Four places in a toy robot need a pin that reaches through three stacked elements; 200,000 pins a year. Datum is the joint plane under the top element. The top element fills 0.1 to 7.9 mm above it; the others fill 0.1 to 7.9 and 8.1 to 15.9 mm below. All have 4.9 mm holes, counterbored 6.2 x 0.8 mm at both faces.

At two of the places the lowest element is missing. There the pin alone must keep the middle one, a bumper block of under 5 g, from dropping off, and the block can put 4 N across the pin, 4 mm below the datum. The floor is 26.7 mm below the datum; keep 8 mm clear of it. The pin goes in and out by hand, in dry rooms.

What decides this pin is the bumper block, which has no catch below it and hangs on friction alone. So the long end is slit only over its last 6 mm. From the collar down to 9.9 mm the shank is a closed ring, but only its first 1 mm in the bore is a tight band, 4.98 mm in a 4.9 mm hole. A shank of that size all the way down would grip too hard to go in and out by hand: 0.08 mm of oversize in the ABS element presses at about 9 MPa, and over the 6.2 mm of bore between the counterbores, with friction of 0.2, that is π × 4.9 × 6.2 × 9 × 0.2 ≈ 170 N, some four times the 40 N at which a pin should pull out. So the shank is relieved to 4.8 mm from 2.0 to 10.1 mm below the datum, just past the root of the slit, and the relief's ends slope at 45° so that they don't catch in the holes. The 1 mm band grips with π × 4.9 × 1 × 9 × 0.2 ≈ 28 N, and the block weighs under 0.05 N.

The long end reaches 15.9 mm down and the short end 7.9 mm up. Each carries a slit lip, 5.5 mm wide, that snaps into the far counterbore when an element is there. A 6.0 mm collar in the facing counterbores sets the height.

The side load is small: the top hole takes hold 0.9 mm above the datum, so 4 N × 4.9 mm = 19.6 N mm, about 1.9 MPa in the closed tube and under 10 MPa even where the slit lets each half bend alone.

Acetal, injection moulded, suits the flexing lips. The mould parts lengthwise with a core pin from each end. The long bore tapers from 3.0 mm at its mouth to 2.65 mm at the collar, so its core draws freely.

The model, in CadQuery:

```python
"""Long pin. z = 0 is the joint plane under the top element; the pin is drawn upside down, its long end toward +z. The short end snaps into the top element, and the long end passes through those below. A short band under the collar is tight in its hole, and the unslit shank beyond it is relieved."""

import cadquery as cq

PITCH = 8.0
HOLE_D = 4.9
RECESS_H = 0.8
PIN_D, PIN_BORE, PIN_L = 4.98, 3.0, 7.9
COLLAR_D, COLLAR_FLAT = 6.0, 2.55  # the flat sinks the gate
LIP_D, LIP_FROM, LIP_LAND, LIP_LEAD = 5.5, 7.4, 0.1, 35
LIP_BACK, LIP_BACK_L = 55, 0.25  # a ramp, not a square ledge: a pin is meant to pull out again, at about 40 N
SLIT_W, SLIT_L = 1.2, 6.0
LONG_BORE_END = 2.65
RELIEF_D, RELIEF_FROM, RELIEF_TO = 4.8, 2.0, 10.1  # leaves 1 mm of tight band in the bore, and ends just past the slit's root


def gate_flat():
    return cq.Workplane("XY").box(COLLAR_D, COLLAR_D, 2 * RECESS_H, centered=(False, True, True)).translate((COLLAR_FLAT, 0, 0))


def snap_end(modules=1, bore_end=PIN_BORE):
    """A pin from the middle of its collar: a slit tube whose lip snaps into the far counterbore. The lip is oval, so that it fits the hole once the slit closes."""
    more = (modules - 1) * PITCH
    body = (
        cq.Workplane("XZ")
        .polyline([(0, 0), (COLLAR_D / 2, 0), (COLLAR_D / 2, RECESS_H), (PIN_D / 2, RECESS_H), (PIN_D / 2, more + LIP_FROM), (0, more + LIP_FROM)])
        .close()
        .revolve()
    )
    for z, height, taper in ((LIP_FROM, -LIP_BACK_L, LIP_BACK), (LIP_FROM, LIP_LAND, 0), (LIP_FROM + LIP_LAND, PIN_L - LIP_FROM - LIP_LAND, LIP_LEAD)):
        body = body.union(cq.Workplane("XY", origin=(0, 0, more + z)).slot2D(LIP_D, HOLE_D).extrude(height, taper=taper))
    bore = (
        cq.Workplane("XZ")
        .polyline([(0, 0), (bore_end / 2, 0), (PIN_BORE / 2, more + PIN_L), (0, more + PIN_L)])
        .close()
        .revolve()
    )
    slit = cq.Workplane("XZ", origin=(0, 0, more + PIN_L)).slot2D(2 * SLIT_L, SLIT_W, 90).extrude(LIP_D, both=True)
    return body.cut(bore).cut(slit)


slope = (COLLAR_D - RELIEF_D) / 2  # the relief's ends lie at 45 degrees, so that they don't catch in a hole
relief = (
    cq.Workplane("XZ")
    .polyline([(RELIEF_D / 2, RELIEF_FROM), (COLLAR_D / 2, RELIEF_FROM - slope), (COLLAR_D / 2, RELIEF_TO + slope), (RELIEF_D / 2, RELIEF_TO)])
    .close()
    .revolve()
)

result = (
    snap_end(2, LONG_BORE_END)
    .union(snap_end().rotate((0, 0, 0), (1, 0, 0), 180))
    .cut(gate_flat())
    .cut(relief)
)
```
